- Job: cut a clean 2.5 mm round hole in leather up to 4 mm thick, by pressing through it onto a flat brass anvil.
- Mounting: a radial socket in a turning hub, reamed to 6.5 mm. It runs from the hub's rim, 14 mm from the axis, to a conical step 9.7 mm from the axis. The step narrows to a 5.2 mm hole, and its cone rises 0.39 mm.
- The cutting edge must lie 27 mm from the hub's axis.
- Waste discs leave through the tube and the 5.2 mm hole.
- It may not work loose when pulled out of the leather.
- Load along the axis: about 420 N in use, 1,760 N if the tool is squeezed hard on the bare anvil.
- Dry indoor use, with damp hands.
- Volume: 100,000 a year.

An edge that presses through leather onto brass must be much harder than the brass. The tube is C45, turned, drilled, hardened to about 53 HRC, ground and blackened.

It is 17.3 mm long, from the step to the edge. The shank is 6.53 mm across, a press fit of 0.03 mm, and its end cone bears on the step, so the press fit carries no cutting load.

Outside the hub it narrows to 5.1 mm within 1.5 mm, then tapers to 3.75 mm. A 21° bevel, 1.5 mm long, then runs to a 0.05 mm land at the bore. The bevel is all on the outside, so the hole keeps the bore's size. Where it starts, the wall is 0.63 mm; 1,760 N over 6.15 mm² gives 286 MPa.

The bore is 2.5 mm for the first 6 mm and 2.7 mm behind that, so the discs move freely.

The part in CadQuery (millimetres):

```python
"""Punch tube 2.5."""

from math import radians, tan
import cadquery as cq

HOLES = (2.5, 2.9, 3.3, 3.7, 4.1, 4.5)  # bores of the hub's six tubes; this one is the first
TIP_R = 27
HUB_D = 28
SOCKET_D, SOCKET_R, SLUG_D, TUBE_FIT = 6.5, 9.7, 5.2, 0.03
TUBE_WALL, TUBE_NECK = 1.3, 1.5
BEVEL_L, EDGE_ANGLE, EDGE_LAND = 1.5, 21, 0.05  # a stout tip, with 0.6 of wall where the bevel ends
STEP = (SOCKET_D - SLUG_D) / 2 * tan(radians(31))  # the drill's cone, on which a tube bears
RELIEF, CUT_LAND = 0.2, 6  # the bore widens behind the edge, where the taper has wall to spare


def tube_outside(hole):
    """From the inner end to the cutting edge; the shank's cone bears in the hub at z = 0."""
    length, shank, edge = TIP_R - SOCKET_R, HUB_D / 2 - SOCKET_R, hole / 2 + EDGE_LAND
    neck = min(hole / 2 + TUBE_WALL, SOCKET_D / 2 - 0.1)
    return [
        (SLUG_D / 2, 0),
        ((SOCKET_D + TUBE_FIT) / 2, STEP),
        ((SOCKET_D + TUBE_FIT) / 2, shank),
        (neck, shank + TUBE_NECK),
        (edge + BEVEL_L * tan(radians(EDGE_ANGLE)), length - BEVEL_L),
        (edge, length),
    ]


def make_tube(hole):
    length, wide = TIP_R - SOCKET_R, (hole + RELIEF) / 2
    cone = RELIEF / 2 * tan(radians(20))  # of the drill
    bore = [
        (hole / 2, length),
        (hole / 2, length - CUT_LAND),
        (wide, length - CUT_LAND - cone),
        (wide, 0),
    ]
    return (
        cq.Workplane("XZ")
        .polyline(tube_outside(hole) + bore)
        .close()
        .revolve(360, (0, 0, 0), (0, 1, 0))
    )


result = make_tube(HOLES[0])
```
